Design a holder for an infrared sensor board in the side of a home robot.
- Datum: on the board's front face, midway between its two screw holes; z along the line of sight, y up.
- Board: 30 x 20 mm, centred at y −2, screw holes at x ±11.5. Emitter and receiver sit at x ±4.7, with their optical centres about 5 mm ahead of the board. A socket fills the space behind its lower half.
- The pair must see about 22° to each side. No light may pass from emitter to receiver inside.
- It looks out through an opening of 20.3 x 11.3 mm in a wall leaning 18°, its top outward, whose outside lies at z 14.5 where y is 0.
- It stands on a boss at y −14.2, z −12.8, and is fixed by one 2.9 mm screw driven from above.
- Mould slides can only draw square to the press.
- 12,000 a year.

Stray light is the main risk, so the hood is moulded in ABS filled with carbon black, which stops infrared. A 1.3 mm wall runs from the board to the front face and splits the nose into two chambers, each 8.1 mm wide.

Each chamber ends in a mouth of 7.4 x 4.4 mm. Seen from the optical centre, 9.3 mm behind the face, half the width gives atan(3.7 / 9.3) = 22°. The nose is 20 x 11 mm at its root, and its face leans 18° to lie flush with the robot's wall.

Two 4.6 mm bosses take the board's 2.2 mm screws. From the flange an arm goes down under the board, and a foot runs 18.5 mm back from it. This puts the single fixing screw behind the socket, where a driver reaches it from above. The foot's hole is square to the line of sight, so one straight slide forms it.

The part in CadQuery (millimetres):

```python
"""Sensor hood."""

import math
import cadquery as cq

PILOT_22 = 1.75
BOSS_22 = 4.6
WALL_LEAN = 18
SENSOR_W = 30
SENSOR_HOLE_X = 11.5
EYE_W, EYE_H, EYE_WALL, EYE_STAND, EYE_FLANGE = 20, 11, 1.3, 2.2, 1.3
EYE_X, CHAMBER_W = 4.7, 8.1  # diode and receiver each look out of a chamber of their own
WIDE_MOUTH = (7.4, 4.4)
HOOD_NOSE, HOOD_LUG_Y, HOOD_LUG_W, HOOD_LUG_T, HOOD_ARM_T, HOOD_REACH, HOOD_HOLE = 14.5, -14.2, 16, 1.8, 2.2, 15, 3.2  # the screw passes behind the board's socket


def sin(degrees):
    return math.sin(math.radians(degrees))


def cos(degrees):
    return math.cos(math.radians(degrees))


def tan(degrees):
    return math.tan(math.radians(degrees))


def slab(width, height, radius, z0, z1, draft=1.0, at=(0, 0)):
    """A rounded rectangle at z0 that narrows by the draft toward z1."""
    less = abs(z1 - z0) * tan(draft)
    sections = [
        cq.Sketch()
        .rect(width - 2 * step, height - 2 * step)
        .vertices()
        .fillet(max(radius - step, 0.3))
        .moved(cq.Location(cq.Vector(at[0], at[1], z)))
        for z, step in ((z0, 0), (z1, less))
    ]
    return cq.Workplane("XY").placeSketch(*sections).loft(ruled=True)


def post(at, diameter, z0, z1, draft=0.5):
    """A round post of this diameter at z0, which narrows by the draft toward z1."""
    height = abs(z1 - z0)
    return cq.Solid.makeCone(
        diameter / 2,
        diameter / 2 - height * tan(draft),
        height,
        cq.Vector(at[0], at[1], z0),
        cq.Vector(0, 0, 1 if z1 > z0 else -1),
    )


def rib(xs, ys, z0, z1, draft=0.5):
    """A block over these spans at z0, which narrows by the draft toward z1."""
    (x0, x1), (y0, y1), height = sorted(xs), sorted(ys), abs(z1 - z0)
    width, depth, less = x1 - x0, y1 - y0, height * tan(draft)
    plane = cq.Plane(
        origin=((x0 + x1) / 2, (y0 + y1) / 2, z0),
        xDir=(1, 0, 0),
        normal=(0, -1 if z1 > z0 else 1, 0),
    )
    return cq.Workplane(plane).wedge(
        width, height, depth, less, less, width - less, depth - less, centered=(True, False, True)
    )


def span(middle, width):
    return middle - width / 2, middle + width / 2


def hood_tube(width, inset, x=0):
    """The hood's nose, or with an inset a room in it; its face leans as the robot's wall does."""
    nose = slab(width, EYE_H - 2 * inset, max(2 - inset, 0.6), -1 if inset else EYE_STAND, HOOD_NOSE + 4, 0.6, (x, 0))
    face = cq.Plane(
        origin=(0, 0, HOOD_NOSE - 0.2 - inset),
        xDir=(1, 0, 0),
        normal=(0, sin(-WALL_LEAN), cos(-WALL_LEAN)),
    )
    return nose.cut(cq.Workplane(face).rect(60, 60).extrude(20))


mouth = WIDE_MOUTH

screw_z, screws = -HOOD_REACH, [(SENSOR_HOLE_X, 0), (-SENSOR_HOLE_X, 0)]

# it has its full thickness under the screw
foot = rib(
    span(0, HOOD_LUG_W - 1),
    span(HOOD_LUG_T / 2, HOOD_LUG_T - 2 * screw_z * tan(0.6)),
    0,
    screw_z - 3.5,
    0.6,
).cut(cq.Workplane("XZ", origin=(0, 3, screw_z)).circle(HOOD_HOLE / 2).extrude(4))

hood = (
    slab(SENSOR_W, EYE_H + 3, 2, EYE_STAND, EYE_STAND + EYE_FLANGE)
    .union(hood_tube(EYE_W, 0))
    .union(slab(EYE_W, EYE_H, 2, EYE_STAND, 0))
    .union(foot.translate((0, HOOD_LUG_Y, EYE_STAND)))
    .union(rib(span(0, HOOD_LUG_W), (HOOD_LUG_Y, -EYE_H / 2 + 0.6), EYE_STAND, EYE_STAND + HOOD_ARM_T, 1))
)
for at in screws:
    for end in (0, 7):
        hood = hood.union(cq.Workplane(obj=post(at, BOSS_22, EYE_STAND + 0.5, end, 1)))
for x in (EYE_X, -EYE_X):
    hood = hood.cut(hood_tube(CHAMBER_W, EYE_WALL, x))
    hood = hood.cut(slab(*mouth, 1, EYE_STAND, HOOD_NOSE + 4, 0, (x, 0)))
hood = hood.cut(cq.Workplane("XY", origin=(0, 0, -1)).pushPoints(screws).circle(PILOT_22 / 2).extrude(9))

result = hood
```
